When the organ's wind reservoir is full, this valve must open by itself and spill air. It lies on the outside of the reservoir's moving lid, over a 20 mm hole.

Datum is the valve's hinge line, a fold in a leather flap 1 mm thick that is glued under the valve and seals the hole. The hole's centre is 15 mm from the hinge. On the other side of the hinge, 33 mm away, a fixed screw waits. As the lid rises, the screw presses the valve toward the lid there, and it should tip open by up to 6°.

A wire spring, 0.6 mm thick, holds it shut from outside, 18 mm from the hinge on the hole's side. Wind pressure is 420 Pa. Twelve a year.

The wind pushes on the hole with only 420 Pa x 314 mm² = 0.13 N, so lightness and a flat face matter more than strength. Spruce gives both, and the shape is a small sawn block with one step.

The pad runs 30 mm from the hinge and is 28 wide. It covers the 20 mm hole with 5 mm to spare at each end and 4 at the sides. It is 8 thick, to stay flat.

Beyond the hinge a tail reaches 38 mm, 5 past the screw. At 6° its end dips 38 x sin 6° = 4.0 mm. I therefore cut away the lower half of its thickness. With the leather, that leaves 5 mm above the lid, so the tail never touches before the valve is fully open.

A 1 mm hole, 3 deep, in the outer face keeps the spring's end in place.

The part in build123d (millimetres):

```python
"""Relief pallet. About its hinge line, with the hole toward -x and the lid toward -y. When the reservoir is full, its tail meets the fixed screw and spills the wind."""

from collections import namedtuple
from build123d import *

Bent = namedtuple("Bent", "d radius points")
RIGHT = (1, 0, 0)
BACK = (0, 1, 0)
UP = (0, 0, 1)
ON_FLOOR = (Align.CENTER, Align.CENTER, Align.MIN)
SPRING_SEAT = 3
RELIEF_L = 30
RELIEF_TAIL = 38
RELIEF_W = 28
RELIEF_T = 8
RELIEF_SPRING = Bent(0.6, 1.2, [(-60, -7, 0), (-60, 13, 0), (-18, 13, 0), (-18, RELIEF_T - SPRING_SEAT, 0)])


def outline(points, radius=0):
    if sum(a[0] * b[1] - a[1] * b[0] for a, b in zip(points, [*points[1:], points[0]])) < 0:
        points = points[::-1]
    with BuildSketch() as sketch:
        Polygon(*points, align=None)
        if radius:
            fillet(sketch.vertices(), radius)
    return sketch.sketch


def span(middle, width):
    return middle - width / 2, middle + width / 2


def prism(sketches, axis, ends, mode=Mode.ADD):
    """Outlines in (y, z), (x, z) or (x, y), drawn out along the third axis."""
    plane, way = {"x": (Plane.YZ, RIGHT), "y": (Plane.XZ, BACK), "z": (Plane.XY, UP)}[axis]
    faces = [face for sketch in (sketches if isinstance(sketches, list) else [sketches]) for face in sketch.faces()]
    extrude([face.moved(Pos(Vector(way) * ends[0]) * plane.location) for face in faces], ends[1] - ends[0], dir=way, mode=mode)


def holes(points, way, d, depth):
    with Locations(*[Plane(point, z_dir=way).location for point in points]):
        Cylinder(d / 2, depth, align=ON_FLOOR, mode=Mode.SUBTRACT)


with BuildPart() as part:
    prism(outline([(-RELIEF_L, 0), (0, 0), (0, RELIEF_T / 2), (RELIEF_TAIL, RELIEF_T / 2), (RELIEF_TAIL, RELIEF_T), (-RELIEF_L, RELIEF_T)]), "z", span(0, RELIEF_W))
    holes([RELIEF_SPRING.points[-1]], BACK, 1, SPRING_SEAT)

result = part.part
```
